This hollow shaft takes 14 N m peak at 3,300 rpm from a belt pulley at the rear of a robot's forearm to a mitre gear at the wrist, running inside a tube of 28 mm bore and round a separate shaft of up to 13 mm. With the rear face of its front ball bearing (25 bore, 12 wide) as datum, the gear's 22 mm bore lies 12 to 26 mm ahead; behind lie a 25 mm lip seal at 6 to 10 mm, a needle bearing for the inner shaft, 16 mm outside and 14 long, at 501 to 515 mm, a second 25 mm ball bearing at 685 to 694 mm and the pulley's 22 mm bore at 695 to 713 mm. Gear and pulley have 4 mm keyways, the aluminium forearm grows 0.3 mm more than the shaft when warm, and 1,500 a year are needed.

The shaft needs to be stiff, true and thin-walled. I start from straightened 42CrMo4 tube of 32 mm outside, turn it down to leave one collar, straighten it again and grind the whole length true to the bore. It is 737.5 mm long, 25 mm outside and 15.5 mm inside, which leaves 1.5 mm to the outer tube and 1.25 mm to the inner shaft.

A 29 mm collar, 4 mm wide, locates the front bearing on its tight seat. The corner of the bearing's inner ring is rounded by 0.6 to 1 mm, so a 26 mm collar, 0.5 mm above the seat, would miss the ring's flat face. This one stands 2 mm above the seat and has a 0.6 mm chamfer, so it bears on at least 0.4 mm of that face. It is wider than the outer tube's bore, but there is room, as the outer tube ends 2 mm behind the collar. The rear bearing's seat is 0.01 mm under size, so the shaft slides there as the forearm grows. The lip's track is hardened.

From the rear the bore is reamed to 16 mm for 212 mm, so the needle bearing can be pressed in to its place. That leaves only 1 mm under the rear keyway, and so the keys sit just 2 mm deep. The gear's seat is 22.04 mm, a press fit. The pulley's is 21.97 mm, so that the pulley slides on cold with retaining compound.

At 14 N m the long run twists about 0.2°.

The model, in build123d:

```python
"""Middle drive tube. Z runs forward along the shaft; the brief's datum, the rear face of the front ball bearing, lies at Z = -320."""

import math
from typing import NamedTuple
from build123d import *

def sin(angle):
    return math.sin(math.radians(angle))


def cos(angle):
    return math.cos(math.radians(angle))


def tan(angle):
    return math.tan(math.radians(angle))


def polar(r, angle):
    return r * cos(angle), r * sin(angle)


def ring(circle, count, first=0):
    """Evenly spaced places on a pitch circle."""
    return tuple(polar(circle / 2, first + 360 * k / count) for k in range(count))


def corners(x, y):
    return (x, y), (-x, y), (-x, -y), (x, -y)


def facing(way, x=0, y=0, z=0):
    """The plane through a point that looks along an axis; on upright planes the second coordinate is Z."""
    across, out = {"+Z": ((1, 0, 0), (0, 0, 1)), "-Z": ((1, 0, 0), (0, 0, -1)), "+Y": ((-1, 0, 0), (0, 1, 0)), "-Y": ((1, 0, 0), (0, -1, 0)),
                   "+X": ((0, 1, 0), (1, 0, 0)), "-X": ((0, -1, 0), (-1, 0, 0))}[way]
    return Plane((x, y, z), across, out)


class Holes(NamedTuple):
    """Holes into a plane. thread: tapped depth; spot: (diameter, height) cleared above the plane for the head; jig: a 118 degree point, and reamed to the bottom."""
    name: str
    on: Plane
    at: tuple
    d: float
    depth: float
    thread: float = 0
    pitch: float = 0
    spot: tuple = ()
    countersink: float = 0
    jig: bool = False
    reamed: bool = False


class Bore(NamedTuple):
    """A bore into a plane. cored: the diameter that is open before it is cut; fit: H7, with a lead-in."""
    name: str
    on: Plane
    d: float
    depth: float
    cored: float = 0
    fit: bool = True


class Groove(NamedTuple):
    """A groove in the wall of a bore, from a plane down."""
    name: str
    on: Plane
    d: float
    width: float


class Flat(NamedTuple):
    """A face on a plane, cleared over its outline up to a height. walled: a pocket, whose outline stays."""
    name: str
    on: Plane
    outline: tuple
    height: float
    walled: bool = False
    cored: float = 0


class Round(NamedTuple):
    """A turned shape along Z: where it starts, and its (diameter, end) steps outside and inside."""
    start: float
    outside: tuple
    inside: tuple = ()
    chamfer: float = 0.5


class Bolts(NamedTuple):
    size: int
    length: int
    at: tuple


class Reducer(NamedTuple):
    """A cycloidal reducer along Z: its flange seats at 0, the pilot points to +Z and the output face lies at -out."""
    flange_d: float
    case_d: float
    carrier_d: float
    flange: float
    pilot: float
    out: float
    case_bolts: Bolts
    out_bolts: Bolts
    pins: int
    throw: float
    disc: float
    bore: float
    module: float = 0
    sun: int = 0
    wheel: int = 0


class Teeth(NamedTuple):
    """A pulley's teeth: their number, the diameter over them, the diameter of a groove's round bottom, its depth, and the radius at the tips."""
    count: int
    d: float
    width: float
    depth: float
    tip: float


class Pulley(NamedTuple):
    """A toothed pulley along Z: flange from 0, then the teeth; hub below 0. recess: (bearing, end, play), the end 1 at the teeth and -1 at the flange."""
    teeth: Teeth
    bore: float
    length: float
    flange: float = 2
    hub: float = 0
    hub_d: float = 0
    key: int = 4
    recess: tuple = ()
    cuts: tuple = ()


def box(w, h, r=0, x=0, y=0):
    return tuple((x + u, y + v, r) for u, v in corners(w / 2, h / 2))


FOREARM = 820
TIGHT = 0.04
EASE = 0.04
LEAD = 0.8
STOCK = 3
COLD = 0.03  # play of the keyed pulleys that go on beside belts and seals: they slide on cold, with retaining compound
SEAT = 0.011  # a bearing's seat on a shaft: m5 at 12 mm, k5 from 20 mm
SNUG = 0.004  # K6 for the 6001 inside the middle tube's pulley: with its seat on the shaft, that takes 0.012 of its C3 clearance of 0.018
FLOAT = 0.01
PITCH = {3: 0.5, 4: 0.7, 5: 0.8, 6: 1, 8: 1.25, 10: 1.5, 12: 1.75, 16: 2}
BEARING = {"6001": (12, 28, 8), "6005": (25, 47, 12), "6007": (35, 62, 14), "6203": (17, 40, 12), "6204": (20, 47, 14), "6206": (30, 62, 16),
           "6207": (35, 72, 17), "6811": (55, 72, 9), "6905": (25, 42, 9)}
KEY, CRANK_KEY, MOTOR_KEY = (4, 12), (4, 25), (6, 32)  # DIN 6885 A, width and length, half in the shaft; the tubes' walls take no deeper key


def keyway(d, z, key):
    return Flat("keyway", facing("+X", (d - key[0]) / 2, 0, z), box(*key, key[0] / 2), key[0] / 2 + 0.1, True)


GEAR_6 = Reducer(140, 116, 98, 14, 16, 34, Bolts(5, 25, ring(129, 12, 15)), Bolts(6, 20, ring(78, 8, 22.5)), 60, 0.6, 8, 12)
NOSE_X, TAIL_X = 385, -223
BELT_FLOOR = -167
TAIL_BEARING_X = BELT_FLOOR + STOCK  # the 6007 locates the outer drive tube: a shoulder holds it toward the nose, a plate on two screws with thread lock toward the tail
PLATE_T, SPACER_LENGTH = 15, 62
WRIST_X = NOSE_X - FOREARM
NECK_X = -308
CROSS_X = -248
NEAR_IN = 78
A6_OUT_X = 120 + GEAR_6.out
A6_BEARING_X = 66
ARM_TEETH = Teeth(24, 59.7, 5.3, 3.5, 0.8)
WRIST_TEETH = Teeth(38, 59.3, 3.2, 2.2, 0.5)
SET_SCREW = Holes("set screw", facing("+Y", 0, 16, 10), ((0, 0),), 4, 14, 12, spot=(4.5, 14))
LOCK_SCREW_R = 26
LOCK_SCREW_Z = 8
LOCK_SCREW = SET_SCREW._replace(on=facing("+Y", 0, LOCK_SCREW_R, LOCK_SCREW_Z), spot=(4.5, 4))
PULLEY_LENGTH, NARROW_LENGTH = 25, 20
PULL_FLANGE, PULL_TEETH = (Holes("pulling threads", on, ring(40, 2, 90), 5, 13, 10) for on in (facing("-Z"), facing("+Z", z=PULLEY_LENGTH)))
PULLEYS = {"motor": Pulley(ARM_TEETH, 19, PULLEY_LENGTH, hub=27, hub_d=36, key=MOTOR_KEY[0], cuts=(PULL_TEETH,)), "short motor": Pulley(ARM_TEETH, 19, PULLEY_LENGTH, key=MOTOR_KEY[0], cuts=(PULL_TEETH,)),
           "outer": Pulley(ARM_TEETH, 35, PULLEY_LENGTH, hub=5, hub_d=43, recess=("6905", 1, -SEAT), cuts=(LOCK_SCREW,)),
           "middle": Pulley(ARM_TEETH, 22, PULLEY_LENGTH, hub=1, hub_d=30, recess=("6001", 1, -SNUG), cuts=(PULL_TEETH,)),
           "flange side": Pulley(WRIST_TEETH, 22, PULLEY_LENGTH, 4, recess=("6001", -1, COLD), cuts=(PULL_FLANGE,)),
           "tooth side": Pulley(WRIST_TEETH, 22, PULLEY_LENGTH, 4, recess=("6001", 1, COLD), cuts=(PULL_TEETH,)), "narrow": Pulley(WRIST_TEETH, 12 + EASE, NARROW_LENGTH, cuts=(SET_SCREW,))}
A5_BELT_X, A4_BELT_X, A6_BELT_Y, A5_BELT_Y = TAIL_X + 2 - FOREARM, TAIL_X + 29 - FOREARM, -78, -104
A6_MOTOR_X = TAIL_X - PLATE_T - SPACER_LENGTH - FOREARM
TUBE_SEAL = (25, 32, 4)
BORE_SEAL = (14, 20, 3)
TUBE_END = NECK_X - 18
HOLLOW_START = 19
NEEDLE, NEEDLE_DEPTH, MIDDLE_START, MIDDLE_BORE = (12, 16, 14), 212, A5_BELT_X + 9, 15.5
NEEDLE_SEAT = Holes("needle bearing seat", facing("-Z", z=MIDDLE_START), ((0, 0),), NEEDLE[1], NEEDLE_DEPTH, reamed=True, jig=True)  # it presses the drawn cup down to its size
NEEDLE_X = MIDDLE_START + NEEDLE_DEPTH - NEEDLE[2] - 1
OUTER_TUBE = Round(A4_BELT_X + 10, ((35 + SEAT, TAIL_BEARING_X - FOREARM + BEARING["6007"][2]), (37, WRIST_X), (35 - EASE, TUBE_END)), ((28, TUBE_END - TUBE_SEAL[2]), (TUBE_SEAL[1], TUBE_END)))
# The middle tube's collar reaches past the rounded corner of the 6005's inner ring, to its flat face
MIDDLE_TUBE = Round(MIDDLE_START, ((22 - COLD, A5_BELT_X + PULLEY_LENGTH + PULLEYS["middle"].hub), (25 - FLOAT, NECK_X - 16), (29, NECK_X - 12), (25 + SEAT, NECK_X), (22 + TIGHT, CROSS_X - 46.5)), ((MIDDLE_BORE, CROSS_X - 46.5),), 0.6)
INNER_SHAFT = Round(A6_MOTOR_X + 59, ((12 - EASE / 2, A5_BELT_X), (12 + SEAT, A5_BELT_X + 8), (NEEDLE[0], NEEDLE_X + 24), (13, CROSS_X - 46), (12 + SEAT, CROSS_X - 20)))
CROSS_SHAFT = Round(A5_BELT_Y - NARROW_LENGTH, ((12 + SEAT, A6_BELT_Y - 17), (14 - EASE, 32), (12 + SEAT, 54)))
A5_SHAFT = Round(A5_BELT_Y - NARROW_LENGTH, ((12 + SEAT, A6_BELT_Y - 17), (14 - EASE, 27), (12 - EASE, 56)))
A6_SHAFT = Round(20, ((12 + SEAT, 37), (24, A6_BEARING_X - 4), (36, A6_BEARING_X), (30 + SEAT, A6_BEARING_X + 16), (20, A6_OUT_X - 51), (12 - EASE, A6_OUT_X - 22)))
HOLLOW_SHAFT = Round(HOLLOW_START, ((24 + TIGHT, 36), (28, 38), (25 + SEAT, -A6_BELT_Y), (22 - COLD, 94)), ((BORE_SEAL[1], HOLLOW_START + BORE_SEAL[2]), (15, 94)))
INPUT_KEY, NARROW_KEY = 36, A5_BELT_Y - NARROW_LENGTH / 2  # from a wrist reducer's output face to the key in its input; the key in a narrow pulley
KEYS = {  # (diameter, place along the shaft, key)
    OUTER_TUBE: ((35, A4_BELT_X + 18, KEY), (35, NECK_X - INPUT_KEY, KEY)), MIDDLE_TUBE: ((22, A5_BELT_X + 17, KEY), (22, CROSS_X - 53.5, KEY)),
    INNER_SHAFT: ((12, CROSS_X - 28.5, KEY),), CROSS_SHAFT: ((12, NARROW_KEY, KEY), (12, 38.5, KEY)),
    A5_SHAFT: ((12, NARROW_KEY, KEY), (12, NEAR_IN - INPUT_KEY, CRANK_KEY)), A6_SHAFT: ((12, 28.5, KEY), (12, A6_OUT_X - INPUT_KEY, CRANK_KEY)), HOLLOW_SHAFT: ((24, 29.5, KEY), (22, 86, KEY))}


def path_of(points):
    """For each corner (x, y, radius) of an outline: where its arc starts, its middle, and where it ends."""
    spots = [Vector(p[0], p[1]) for p in points]
    for k, (p, here) in enumerate(zip(points, spots)):
        r = p[2] if len(p) > 2 else 0
        a, b = (spots[k - 1] - here).normalized(), (spots[(k + 1) % len(spots)] - here).normalized()
        half = a.get_angle(b) / 2
        yield (here + a * r / tan(half), here + (a + b).normalized() * (r / sin(half) - r), here + b * r / tan(half)) if r else (here, None, here)


def outline(points):
    """The face on XY inside corners (x, y, radius)."""
    if sum(a[0] * b[1] - a[1] * b[0] for a, b in zip(points, (*points[1:], points[0]))) < 0:
        points = points[::-1]
    arcs, edges = list(path_of(points)), []
    for (start, middle, end), (following, _, _) in zip(arcs, arcs[1:] + arcs[:1]):
        if middle is not None:
            edges.append(Edge.make_three_point_arc(start, middle, end))
        if (following - end).length > 1e-4:
            edges.append(Edge.make_line(end, following))
    if len(edges) == 4 and all(e.geom_type == GeomType.CIRCLE for e in edges):
        edges = [Edge.make_circle(points[0][2], Plane(edges[0].arc_center))]
    return Face(Wire(edges))


def prism(points, on, height, draft=0):
    """An outline raised from a plane; with draft it narrows as it rises, or as it sinks if the height is negative."""
    if height < 0:
        points, on = [(p[0], -p[1], *p[2:]) for p in points], Plane(on.origin, on.x_dir, -on.z_dir)
    way = Vector(0, 0, abs(height))
    return on * (Solid.extrude_taper(outline(points), way, draft) if draft else Solid.extrude(outline(points), way))


def spun(points, on=Plane.XY):
    """A half section (r, z, radius) revolved about a plane's normal."""
    return on * Solid.revolve(Plane.XZ * outline(points), 360, Axis.Z)


def rod(d, start, end, on=Plane.XY, bore=0):
    return spun(((bore / 2, start), (d / 2, start), (d / 2, end), (bore / 2, end)), on)


def moved_to(on, x, y, z=0):
    return Plane(on.from_local_coords((x, y, z)), on.x_dir, on.z_dir)


def skin_of(shape, inside=False):
    """The (r, z) line of a turned shape's outside or inside, with its projecting corners chamfered."""
    points, z = [], shape.start
    for d, end in (shape.inside or ((0, shape.outside[-1][1]),)) if inside else shape.outside:
        first, last = d if isinstance(d, tuple) else (d, d)
        points += [p for p in ((first / 2, z), (last / 2, end)) if p not in points[-1:]]
        z = end
    out, line = -1 if inside else 1, []
    for k, (r, z) in enumerate(points):
        steps = [(way, out * (r - points[k - way][0]) if 0 <= k - way < len(points) else 9) for way in (1, -1) if not 0 <= k - way < len(points) or points[k - way][1] == z]
        if r and steps and steps[0][1] > shape.chamfer:
            way = steps[0][0]
            line += [(r - out * shape.chamfer, z), (r, z + way * shape.chamfer)][::way]
        else:
            line.append((r, z))
    return line


def half_section(shape):
    return Plane.XZ * outline(skin_of(shape) + skin_of(shape, True)[::-1])


def drill_size(holes):
    return round(holes.d - (holes.pitch or PITCH[holes.d]) + 0.001, 1) if holes.thread else round(holes.d - 0.2, 1) if holes.reamed else holes.d


def cutters(cut):
    """What a machined feature takes away."""
    if isinstance(cut, Flat):
        return [prism(cut.outline, cut.on, cut.height + (0 if cut.walled else 1))]
    if isinstance(cut, Groove):
        return [rod(cut.d, -cut.width, 0, cut.on)]
    r = cut.d / 2
    if isinstance(cut, Bore):
        mouth = [(r, -LEAD), (r + LEAD, 0)] if cut.fit else [(r, 0)]
        return [spun([(0, -cut.depth), (r, -cut.depth), *mouth, (0, 0)], cut.on)]
    core, full = drill_size(cut) / 2, cut.thread or cut.depth - (0.01 if cut.jig else 1)
    line = [(0, -cut.depth - core / tan(59 if cut.jig else 70)), (core, -cut.depth), *([(core, -full), (r, -full)] if core < r else [])]
    line += [(r, r - cut.countersink / 2), (cut.countersink / 2, 0)] if cut.countersink else [(r, 0)]
    line += [(cut.spot[0] / 2, 0), (cut.spot[0] / 2, cut.spot[1]), (0, cut.spot[1])] if cut.spot else [(0, 0)]
    return [spun(line, moved_to(cut.on, *p)) for p in cut.at]


def machine(cuts):
    """Cuts a list of features into the part that is being built."""
    for kind in (Flat, Bore, Groove, Holes):
        if tools := [tool for cut in cuts if isinstance(cut, kind) for tool in cutters(cut)]:
            add(tools, mode=Mode.SUBTRACT)


def keyways(shape):
    return [keyway(*key) for key in KEYS[shape]]


shape = MIDDLE_TUBE
cuts = [*keyways(MIDDLE_TUBE), NEEDLE_SEAT]

with BuildPart() as part:
    revolve(half_section(shape), Axis.Z)
    machine(cuts)

result = part.part
```
